Pressure body of a needle valve for airless paint at 207 bar, proof-tested at 310. Distances count from its mounting face.

- Bracket: a 10 mm wall with an 18 mm bore behind the face. A thin M18 x 1.5 nut, 6 mm high, clamps the head from behind. A 3.4 mm drain hole leads down out of the bore, 5 mm behind the face.
- Front: a seat holder with an M18 x 1.5 thread, 10 mm long, bottoms 24 mm ahead and seals with a 10 x 2 mm O-ring.
- Side: paint enters through an Rp 1/8 elbow, 12 mm ahead.
- Inside: a 5 mm ball holder on a 2 mm needle moves within 8.5 mm of the seat.
- Needle seal: packing 6 x 5 mm, then a 6 x 9 mm guide bush with a drain groove, pressed by an M10 x 1 nut from behind.
- A moving coupler begins 25.5 mm behind.
- Leaks must show below, not build up.
- 20 a year.

Seat, packing and guide must share one axis, so they all sit in one turned body. I use 303 stainless hexagon bar, 30 mm across flats, which gives the elbow's thread a flat to start from and a spanner a grip.

The O-ring lies in the floor, inside the front thread, which keeps paint out of that thread. Pressure on its 14 mm recess pushes the seat holder out with 20.7 x 154 = 3.2 kN. Over the 6 mm of M18 thread that engage, that is about 20 MPa of shear on the pitch line.

Behind the floor is a 7 mm chamber, which leaves 1 mm round the ball holder. A 2.5 mm neck backs the packing in its reamed 6 mm bore. The wall there sees 26 MPa at 207 bar.

An 18 mm neck passes the bracket and takes the thin nut. It ends 18 mm behind the face, which leaves 7.5 mm for the gland nut's head. A 2 mm weep hole leads from the bush's groove down to the bracket's drain hole, so a worn packing drips where it can be seen.

CAD program (FreeCAD, mm):

```python
"""Valve head. z = 0 is its front end and z runs backward; the mounting face lies at z = 36.5, and +x points down."""

import FreeCAD as App
import Part
from FreeCAD import Vector
from math import cos, radians, sin, tan

LEAD_IN = 0.4
SEAL_BORE, SEAL_CORD, SEAL_DEPTH = 10, 2, 1.5  # O-ring and its recess
SEAL_D = SEAL_BORE + 2 * SEAL_CORD


def plain(d, start, end):
    return [(d, start), (d, end)]


def corners(flats):
    """Diameter over the corners of a hexagon."""
    return flats / cos(radians(30))


def hexagon_band(flats, start, end):
    """Outline of a hexagon with both ends chamfered at 30 degrees."""
    rise = (corners(flats) - flats) / 2 * tan(radians(30))
    return [(flats, start), (corners(flats), start + rise), (corners(flats), end - rise), (flats, end)]


HEAD_THREAD_D = 18
HEAD_RELIEF_D = 15.6
HEAD_HEX, HEAD_FLOOR, HEAD_SHOULDER, HEAD_LENGTH, HEAD_NUT_THREAD, HEAD_NUT_RELIEF = 30, 12.5, 36.5, 54.5, 8.5, (40, 43)
CHAMBER_D = 7
CHAMBER_END = 31.5
NEEDLE_WAY = 2.5
PACKING_D = 6
PACKING_Z = 33
GLAND_D = 10
GLAND_PITCH = 1
GLAND_THREAD = 9
GLAND_CORE_Z = 43.5
PACKING_MOUTH = PACKING_D + 2 * LEAD_IN * tan(radians(30))
WEEP_Z = sum(HEAD_NUT_RELIEF) / 2
WEEP_D = 2
INLET_Z = 24.5
INLET_D = 9.728
INLET_CORE = 8.8
INLET_THREAD = 8
INLET_DEPTH = 11
HEAD_OUTSIDE = [*hexagon_band(HEAD_HEX, 0, HEAD_SHOULDER), (HEAD_THREAD_D - 0.05, HEAD_SHOULDER), (HEAD_THREAD_D - 0.05, HEAD_NUT_RELIEF[0]), (HEAD_RELIEF_D, HEAD_NUT_RELIEF[0]),
                (HEAD_RELIEF_D, HEAD_NUT_RELIEF[1]), (HEAD_THREAD_D, HEAD_NUT_RELIEF[1]), (HEAD_THREAD_D, HEAD_LENGTH - 1), (HEAD_THREAD_D - 2, HEAD_LENGTH)]
HEAD_INSIDE = [(HEAD_THREAD_D, 0), (HEAD_THREAD_D, HEAD_NUT_THREAD), (HEAD_THREAD_D + 0.5, HEAD_NUT_THREAD), (HEAD_THREAD_D + 0.5, HEAD_FLOOR), (SEAL_D, HEAD_FLOOR),
               (SEAL_D, HEAD_FLOOR + SEAL_DEPTH), (CHAMBER_D, HEAD_FLOOR + SEAL_DEPTH), (CHAMBER_D, CHAMBER_END), (NEEDLE_WAY, CHAMBER_END),
               (NEEDLE_WAY, PACKING_Z), *plain(PACKING_D, PACKING_Z, GLAND_CORE_Z - LEAD_IN), (PACKING_MOUTH, GLAND_CORE_Z),
               *plain(GLAND_D - GLAND_PITCH, GLAND_CORE_Z, HEAD_LENGTH - GLAND_THREAD), *plain(GLAND_D, HEAD_LENGTH - GLAND_THREAD, HEAD_LENGTH)]


def half_section(outline):
    """Section of a turned piece, to be revolved about z, from its diameters and heights."""
    points = [Vector(d / 2, 0, z) for d, z in outline]
    return Part.Face(Part.makePolygon(points + points[:1]))


def hexagon(flats, z=0):
    r = corners(flats) / 2
    points = [Vector(r * cos(radians(60 * i)), r * sin(radians(60 * i)), z) for i in range(6)]
    return Part.Face(Part.makePolygon(points + points[:1]))


def drilled(d, depth, thread_d, thread_depth):
    """Section of a blind hole down from z = 0, with the drill's point and a thread at its mouth."""
    mouth = [(d, -thread_depth), (thread_d, -thread_depth), (thread_d, 0)]
    return half_section([(0, 0), (0, -depth - d / 2 / tan(radians(59))), (d, -depth), *mouth])


def revolved(section):
    return section.revolve(Vector(0, 0, 0), Vector(0, 0, 1), 360)


def turned(outside, inside, flats):
    """A turned piece from hexagon bar."""
    part = revolved(half_section(outside + inside[::-1]))
    bar = hexagon(flats, outside[0][1]).extrude(Vector(0, 0, outside[-1][1] - outside[0][1]))
    return part.common(bar)


def make_valve_head():
    part = turned(HEAD_OUTSIDE, HEAD_INSIDE, HEAD_HEX)
    inlet = revolved(drilled(INLET_CORE, INLET_DEPTH, INLET_D, INLET_THREAD))
    inlet.Placement = App.Placement(Vector(0, -HEAD_HEX / 2, INLET_Z), App.Rotation(Vector(1, 0, 0), 90))
    weep = Part.makeCylinder(WEEP_D / 2, HEAD_THREAD_D / 2, Vector(0, 0, WEEP_Z), Vector(1, 0, 0))
    return part.cut(inlet).cut(weep)


result = make_valve_head()
Part.show(result)
```
